- Base of a benchtop pipetting machine; it ties a rear column to a stage in front. 200 a year.
- Datum: top face, under the pipetting head's axis; y runs to the rear.
- Two column ribs, 12 mm thick, stand at x ±118.2, y 84 to 150. Each takes M6 screws from below at y 98 and 140 and a 5 mm dowel at y 119. The column's front plate stands before them, y 76 to 84.
- Two stage risers at x ±80, y ±48: M5 screws at y ±24, a 5 mm dowel at y 0.
- A cover takes M4 screws from below at x ±112, y -78 and 56. Liquid that gets under it must run out in front of the column.
- Load: 1,000 N down on the risers, the same up through the ribs.
- Stability: 25.2 kg stands near the middle. A 6.3 kg deck runs out 280 mm sideways and must bear 30 N at 640 mm without tipping. Feet are 12 mm across and 4 mm high.
- Wiped with 70% ethanol.

Tipping sets the width. Balancing 25.2 kg against the run-out deck and 30 N needs support at least 108 mm from the middle. A plate 276 mm wide puts the feet at 128 mm, just inside a 4 mm bottom chamfer.

I mill it from 15 mm aluminium 6061-T6 and powder coat it. That thickness lets every screw head sink in from below, clear of the bench, with 8 to 9 mm left under the heads.

The dowel holes are reamed 4.98 mm so the pins press in here. They go right through, and all four are cut in one set-up, because they square the column to the stage. They are masked from the powder coat, which would keep the pins out. So is the top face under the ribs, the column's front plate and the risers: the parts then seat on metal, and the plate is earthed through the ribs.

A gutter 200 x 12 mm and 3 mm deep runs at y 66. Two 8 mm drains open in it and two more at y -100. The gutter is also the weakest section: 1,000 N x 66 mm over about 260 x 12 mm gives 11 MPa, which is little for this alloy.

The model, in OpenSCAD:

```openscad
// Plinth. The origin is the middle of the underside: 15 below the top face, and 12 behind the head's axis.

$fn = 96;
eps = 0.01;

function pair(half, about = 0) = [about - half, about + half];

FOOT_H = 4;
PLINTH_W = 276;
PLINTH_L = 332;
PLINTH_T = 15;
PLINTH_R = 14;
PLINTH_BEVEL = 4;
PLINTH_EDGE = 1;
PLINTH_AT = [0, 12, FOOT_H];
GUTTER = [200, 12, 5.5];  // width, length, corner radius
GUTTER_Y = 66;
GUTTER_DEPTH = 3;
DRAIN_D = 8;  // what gets under the base cover leaves here, in front of the column
BODY_W = 252;
FACE_Y = 76;
COLUMN_T = 8;
COLUMN_BACK = FACE_Y + COLUMN_T;
SHEET = 1.5;
PLATE = 12;
COVER_PLAY = 0.3;
RIB_D = 66;
RIB_X = BODY_W / 2 - SHEET - COVER_PLAY - PLATE / 2;
RIB_Y = COLUMN_BACK + RIB_D / 2;  // middle of the ribs
DOWEL_D = 5;
DOWEL_TIGHT = DOWEL_D - 0.02;
RISER_X = 80;
CLEARANCE = [[4, 4.5], [5, 5.5], [6, 6.6]];
COUNTERBORE = [[4, 8], [5, 10], [6, 11]];

module at_each(xs, ys, z = 0) {
    for (x = xs, y = ys)
        translate([x, y, z]) children();
}

// Clearance hole for a screw from below, with the counterbore that its head needs
module clear(d, length) {
    translate([0, 0, -eps])
        cylinder(d = lookup(d, CLEARANCE), h = length + eps);
    translate([0, 0, -8])
        cylinder(d = lookup(d, COUNTERBORE), h = 8);
}

// Hole through the whole plinth
module through(d) {
    translate([0, 0, FOOT_H - 1])
        cylinder(d = d, h = PLINTH_T + 2);
}

module rounded_rectangle(width, length, r) {
    offset(r = r)
        square([width - 2 * r, length - 2 * r], center = true);
}

module blank() {
    hull()
        at_each(pair(PLINTH_W / 2 - PLINTH_R), pair(PLINTH_L / 2 - PLINTH_R))
            rotate_extrude()
                polygon([
                    [0, 0],
                    [PLINTH_R - PLINTH_BEVEL, 0],
                    [PLINTH_R, PLINTH_BEVEL],
                    [PLINTH_R, PLINTH_T - PLINTH_EDGE],
                    [PLINTH_R - PLINTH_EDGE, PLINTH_T],
                    [0, PLINTH_T]
                ]);
}

module plinth() {
    difference() {
        blank();

        // Holes and gutter are placed in the frame of the whole machine
        translate(-PLINTH_AT) {
            // Rib screws
            at_each(pair(RIB_X), pair(21, RIB_Y + 2), FOOT_H + 7) clear(6, 20);
            // Riser screws
            at_each(pair(RISER_X), pair(24), FOOT_H + 6) clear(5, 20);
            // Base cover screws
            at_each(pair(112), [-78, 56], FOOT_H + 6) clear(4, 16);

            // Rib dowels
            at_each(pair(RIB_X), [RIB_Y + 2]) through(DOWEL_TIGHT);
            // Riser dowels
            at_each(pair(RISER_X), [0]) through(DOWEL_TIGHT);

            // Gutter
            translate([0, GUTTER_Y, FOOT_H + PLINTH_T - GUTTER_DEPTH])
                linear_extrude(GUTTER_DEPTH + eps)
                    rounded_rectangle(GUTTER[0], GUTTER[1], GUTTER[2]);
            // Drains
            at_each(pair(50), [GUTTER_Y, -100]) through(DRAIN_D);
        }
    }
}

plinth();
```
